Three removable service panels sit side by side along the bottom of a cabinet's back, and something must hold their meeting edges. The support stands on a 60 mm square steel rail and is free at the top, because lift-off covers close the space above.

Measured from the rail's top, those covers begin at 338 mm. Each neighbouring panel laps on to its rear face and is held by M5 screws at 45 and 295 mm, 12 mm either side of the centre line. The screws go in from outside, and their far side cannot be reached.

The covers above rest on the panels, which brings up to 250 N down on each support. Allow for a 200 N knock at the top. The frame is welded and painted. 40 a year.

This is a short cantilever, so I check the knock first: 200 N × 335 mm = 67 N m. On a 60 × 60 × 5 mm tube, with a section modulus near 17,000 mm³, that is 4 MPa at the foot weld. Strength leaves plenty in hand.

The width comes from the rail below and from the two panel edges, which each get half of the 60 mm face. The 5 mm wall comes from the screws: tapped M5 then has six turns, and no nuts are needed inside.

I saw S235 tube to 335 mm, 3 mm short of the covers, and tap four holes in the rear face in a jig. The pattern is the same left and right, so one piece serves both places. It is welded to the rail and powder coated with the frame, with the four threads plugged, as the coat would clog them.

The model, in FreeCAD:

```python
"""Stub post."""

import FreeCAD as App
import Part
from FreeCAD import Vector


def pair(half):
    return (-half, half)


REAR = Vector(0, 1, 0)
SILL_Z = 105
POST = 60
REAR_POST_WALL = 5
PANEL_PLAY = 3
LAP_SCREW = 18
SERVICE_Z = (SILL_Z + POST + PANEL_PLAY, 500)
SERVICE_SCREW_ZS = (210, 460)


def drill(shape, mouths, d, depth, way):
    """Holes into the face that looks along way."""
    return shape.cut([Part.makeCylinder(d / 2, depth, Vector(*mouth), way * -1) for mouth in mouths])


def rounded_bar(wide, high, radius, length):
    """A solid bar along z with rounded long edges."""
    bar = Part.makeBox(wide, high, length, Vector(-wide / 2, -high / 2, 0))
    long_edges = [e for e in bar.Edges if e.BoundBox.ZLength > length / 2]
    return bar.makeFillet(radius, long_edges)


def box_tube(wide, high, wall, length):
    """A cold-formed hollow section along z."""
    outside = rounded_bar(wide, high, 2 * wall, length)
    inside = rounded_bar(wide - 2 * wall, high - 2 * wall, wall, length)
    return outside.cut(inside)


left_taps = SERVICE_SCREW_ZS
right_taps = SERVICE_SCREW_ZS
low = SILL_Z + POST
high = SERVICE_Z[1]

post = box_tube(POST, POST, REAR_POST_WALL, high - low)
mouths = [
    (x, POST / 2, z - low)
    for x, heights in zip(pair(POST / 2 - LAP_SCREW), (left_taps, right_taps))
    for z in heights
]
post = drill(post, mouths, 5, REAR_POST_WALL, REAR)

result = post
Part.show(result)
```
